A servo motor drives a ball screw 1:1 through a toothed belt, and this is the wheel on the screw. Distances are from the shoulder on the screw's end.
- Shaft: 10 mm, 28.5 long, with a 3 x 3 x 20 key from 7 to 27, standing 1.2 out of the shaft.
- Belt: HTD 5M, 350 long and 15 wide, its middle at 10.25. Shaft centres are 115 apart.
- The motor's wheel guides the belt sideways.
- The endless belt is slid on from the shaft's free end, with this wheel already in place.
- Torque up to 3.82 N m in both directions; belt pull 220 N.
- A lid closes the space at 39.
- 600 a year.

Belt length and centres settle the teeth: (350 - 2 x 115) / 5 = 24, with an outside diameter of 37.06. Toothed 6061-T6 bar is stocked in this form, so the wheel only needs turning, boring, broaching, and two holes drilled and tapped for set screws.

The teeth start at the shoulder and run 19.5 mm. The belt covers 2.75 to 17.75 of that, so it has room to wander a little. There are no flanges. The hub toward the free end is 28 across, below the tooth roots, and the teeth have a 1 mm chamfer on that side to lead the belt on.

The key carries the torque: 3.82 / 0.005 = 764 N on 1.2 x 14 mm, without the length that a set screw's hole cuts away, is 45 MPa, fair for this alloy. The hub is 9 long and takes two M4 set screws, one on the key and one at right angles. They stop the wheel creeping along the shaft and rocking on reversal.

The model, in build123d:

```python
"""Screw pulley. It has no flanges, so that the belt slides on over the hub and the chamfered teeth."""

import math
from build123d import *

DRILL_POINT = 140
LEAD_IN = 0.5
UP = (0, 0, 1)
DOWN = (0, 0, -1)
FAR = (1, 0, 0)
BACK = (0, 1, 0)
END_D = 10
BELT_PITCH = 5
TEETH, CORD_OFFSET, GAP_DEPTH, GAP_R, GAP_FLARE = 24, 0.57, 2.2, 1.55, 10
PITCH_R = TEETH * BELT_PITCH / (2 * math.pi)
PULLEY_D = round(2 * (PITCH_R - CORD_OFFSET), 2)
FACE_W = 16.5
HUB_D = 28
NOSE_L = 1
TOOTH_LEAD_IN = 1
FLANGE_T = 1
PULLEY_L = FACE_W + 2 * FLANGE_T + NOSE_L  # without the hub
SCREW_HUB = 9
SET_SCREW_BACK = 4.5
SCREW_KEY = (3, 1.8, 1.4)
HANGING = (Align.CENTER, Align.CENTER, Align.MAX)


def facing(point, out):
    """A place on a face, with z pointing out of it."""
    return Plane(point, z_dir=out).location


def point_length(d):
    return d / 2 / math.tan(math.radians(DRILL_POINT / 2))


def holes(points, out, d, depth, pointed=False, lead_in=0, above=0):
    """Round holes into the face that looks along out; above also clears what stands over that face."""
    with Locations(*(facing(p, out) for p in points)):
        with Locations((0, 0, above)):
            Cylinder(d / 2, depth + above, align=HANGING, mode=Mode.SUBTRACT)
        if pointed:
            with Locations((0, 0, -depth)):
                Cone(0, d / 2, point_length(d), align=HANGING, mode=Mode.SUBTRACT)
        if lead_in:
            Cone(d / 2, d / 2 + lead_in, lead_in, align=HANGING, mode=Mode.SUBTRACT)


def turned(outline, axis=Axis.Z, mode=Mode.ADD):
    """Revolves an outline of (radius, z) about z, or of (x, radius) about x."""
    with BuildSketch(Plane.XZ) as profile:
        Polygon(*outline, align=None)
    revolve(profile.sketch, axis, mode=mode)


def pulley_section(outside_d=PULLEY_D):
    """HTD 5M: round gaps with flanks that open outward."""
    centre, flare = PULLEY_D / 2 - GAP_DEPTH + GAP_R, math.radians(GAP_FLARE)
    foot = (centre - GAP_R * math.sin(flare), GAP_R * math.cos(flare))
    mouth = (foot[0] + GAP_DEPTH, foot[1] + GAP_DEPTH * math.tan(flare))
    with BuildSketch() as gap:
        with BuildLine():
            ThreePointArc(foot, (centre - GAP_R, 0), (foot[0], -foot[1]))
            Polyline((foot[0], -foot[1]), (mouth[0], -mouth[1]), mouth, foot)
        make_face()
    with BuildSketch() as section:
        Circle(outside_d / 2)
        with PolarLocations(0, TEETH):
            add(gap.sketch, mode=Mode.SUBTRACT)
    return section.sketch


def keyed_bore(hub, bore, key):
    """A pulley's bore, keyway and two set screw holes. The hub's end is at z = 0 and the keyway toward +x."""
    holes([(0, 0, 0)], DOWN, bore, hub + PULLEY_L, lead_in=LEAD_IN)
    holes([(0, 0, hub + PULLEY_L)], UP, bore, 1, lead_in=LEAD_IN)
    Box(bore / 2 + key[2], key[0], hub + PULLEY_L, align=(Align.MIN, Align.CENTER, Align.MIN), mode=Mode.SUBTRACT)
    for way in (BACK, FAR):
        holes([Vector(way) * HUB_D / 2 + Vector(0, 0, hub - SET_SCREW_BACK)], way, 4, HUB_D / 2)


section = pulley_section()
hub, tip, c = HUB_D / 2, PULLEY_D / 2, TOOTH_LEAD_IN
with BuildPart() as wheel:
    extrude(section, SCREW_HUB + PULLEY_L, UP)
    turned([(hub - LEAD_IN, 0), (hub, LEAD_IN), (hub, SCREW_HUB), (tip - c, SCREW_HUB), (tip + c, SCREW_HUB + 2 * c), (tip + c, 0)], mode=Mode.SUBTRACT)
    keyed_bore(SCREW_HUB, END_D, SCREW_KEY)

result = wheel.part
```
